Inside a door handle, a lever must push a flat lock rod that runs behind the door. This part joins the two. Datum: the lever's pin, 4 mm thick; "down" is along the rod, "in" towards the cabinet.
- It slides 23.3 mm down on a base plate whose face is 9 mm in. The plate has a slot 8.4 mm wide, from 1 to 52.3 mm down, which is the only way through to the rod.
- The rod's face is 26.9 mm in. It has holes for 4.2 x 13 screws 5 and 25 mm down.
- The lever's cheeks leave 10.3 mm round the pin. A coil spring on the pin, 5.6 mm long and 6.8 mm across, needs room and a seat.
- The lever must be able to move its pin 3 mm down before the rod stirs.
- With the rod frozen, the pin pushes along the rod with up to 1,160 N.
- Damp, no grease; 8,000 a year.

Lugs, plate and posts in one piece, with 1,160 N through them, make this a zinc die casting.

Two lugs stand on a 3 mm plate with the spring between them, each about 2 mm thick at the pin. Bearing there is 1,160 / (2 x 2 x 4), or 73 MPa. Their holes are slots, 7.2 mm long, which give the lever its 3 mm of free play. One side core forms both in line. The plate is the seat for the spring's leg.

Two 8 mm posts, 18.1 mm long, reach through the base's slot to the rod. They are 20 mm apart, and the ends of the slot stop them at both ends of the stroke. Each has a tapered hole for its screw.

The posts are the weak spot. With the rod frozen they see about 130 MPa if the screws hold their ends square, and about 215 MPa, near yield, if not. That needs a test.

The part in FreeCAD (millimetres):

```python
"""Slider, in its locked place. The lever's pin lies along x at y = 77, z = 11; y is up along the rod, z is out, away from the cabinet."""

from math import radians, tan
import FreeCAD as App
import Part
from FreeCAD import Vector

DRAFT = 1
LEAN = tan(radians(DRAFT))
PLAY = 0.2
DOOR_PILOT = 3.5
BOSS_Z = -15.5
BASE_THICK = 2
PIN = 4
SLIDER_PIN = (77, 11)
INNER_WIDTH = 10
SLIDER_WIDTH = 13.6
POSTS, POST_D, SLIDER_Z, SLIDER_THICK = (52, 72), 8, BASE_THICK + PLAY, 3
FREE_PLAY = 3
WIRE = 1
COIL_PITCH = 1.05
COIL_TURNS = 4
LEG_ANGLES = (10.1, 21.8)
COIL_ANGLE = 360 * COIL_TURNS + 180 - sum(LEG_ANGLES)
COIL_LENGTH = COIL_PITCH * COIL_ANGLE / 360
ROD_Z = BOSS_Z - 0.4


def rounded_rectangle(length, width, corner, at):
    """A wire around `at`, parallel to XY."""
    x, y = length / 2 - corner, width / 2 - corner
    centres = [(x, y), (-x, y), (-x, -y), (x, -y)]
    arcs = [
        Part.makeCircle(corner, at + Vector(cx, cy, 0), Vector(0, 0, 1), 90 * i, 90 * i + 90)
        for i, (cx, cy) in enumerate(centres)
    ]
    edges = []
    for arc, following in zip(arcs, arcs[1:] + arcs[:1]):
        start = arc.valueAt(arc.LastParameter)
        end = following.valueAt(following.FirstParameter)
        edges += [arc, Part.makeLine(start, end)]
    return Part.Wire(edges)


def prism(length, width, height, corner, at):
    """A block with rounded corners that stands on `at` and narrows by the draft."""
    inset = height * LEAN
    bottom = rounded_rectangle(length, width, corner, at)
    top = rounded_rectangle(length - 2 * inset, width - 2 * inset, corner - inset, at + Vector(0, 0, height))
    return Part.makeLoft([bottom, top], True, True)


def post(d, height, at, draft=DRAFT):
    """A round post that stands on `at`, or hangs from it if its height is negative, and narrows by the draft."""
    direction = Vector(0, 0, 1 if height > 0 else -1)
    return Part.makeCone(d / 2, d / 2 - abs(height) * tan(radians(draft)), abs(height), at, direction)


def ears(pin, floor, outer, inner, radius, slot=0):
    """Two round-topped lugs that rise from a floor and carry a pin between them."""
    y, z = pin
    x = -outer / 2
    bend = radius * tan(radians(45)) / 2 ** 0.5
    front, back = y - slot, y
    low_front = Vector(x, front - radius - 1, floor)
    low_back = Vector(x, back + radius + 1, floor)
    side_front = Vector(x, front - radius, z)
    side_back = Vector(x, back + radius, z)
    top_front = Vector(x, front, z + radius)
    top_back = Vector(x, back, z + radius)
    edges = [
        Part.makeLine(low_front, low_back),
        Part.makeLine(low_back, side_back),
        Part.Arc(side_back, Vector(x, back + bend, z + bend), top_back).toShape(),
    ]
    if slot:
        edges.append(Part.makeLine(top_back, top_front))
    edges += [
        Part.Arc(top_front, Vector(x, front - bend, z + bend), side_front).toShape(),
        Part.makeLine(side_front, low_front),
    ]
    block = Part.Face(Part.Wire(edges)).extrude(Vector(outer, 0, 0))

    # Each lug narrows by the draft on both faces
    top = z + radius + 1
    lean = (top - floor) * LEAN
    start = front - radius - 2
    lugs = []
    for side in (-1, 1):
        section = Part.makePolygon([
            Vector(side * inner / 2, start, floor),
            Vector(side * outer / 2, start, floor),
            Vector(side * (outer / 2 - lean), start, top),
            Vector(side * (inner / 2 + lean), start, top),
            Vector(side * inner / 2, start, floor),
        ])
        wall = Part.Face(section).extrude(Vector(0, slot + 2 * radius + 4, 0))
        lugs.append(block.common(wall))
    return lugs


def slider_eye(pin):
    """A short slot, along y, so that the spring can tip the lever out before the rod moves."""
    y, z = pin
    x = -SLIDER_WIDTH / 2
    r = (PIN + PLAY) / 2
    front, back = y - FREE_PLAY, y
    outline = Part.Wire([
        Part.makeLine(Vector(x, front, z - r), Vector(x, back, z - r)),
        Part.Arc(Vector(x, back, z - r), Vector(x, back + r, z), Vector(x, back, z + r)).toShape(),
        Part.makeLine(Vector(x, back, z + r), Vector(x, front, z + r)),
        Part.Arc(Vector(x, front, z + r), Vector(x, front - r, z), Vector(x, front, z - r)).toShape(),
    ])
    return Part.Face(outline).extrude(Vector(SLIDER_WIDTH, 0, 0))


slider = prism(SLIDER_WIDTH, 38, SLIDER_THICK, 1, Vector(0, POSTS[0] + 13, SLIDER_Z))
lugs = ears(SLIDER_PIN, SLIDER_Z + SLIDER_THICK, INNER_WIDTH + 0.2, COIL_LENGTH + WIRE + PLAY, 4.4, FREE_PLAY)
posts = [post(POST_D, ROD_Z - SLIDER_Z, Vector(0, y, SLIDER_Z), 0.7) for y in POSTS]
slider = slider.multiFuse(lugs + posts).removeSplitter()
for y in POSTS:
    slider = slider.cut(post(DOOR_PILOT + 0.3, SLIDER_Z + SLIDER_THICK - ROD_Z, Vector(0, y, ROD_Z), 0.8))
slider = slider.cut(slider_eye(SLIDER_PIN))

result = slider
Part.show(result)
```
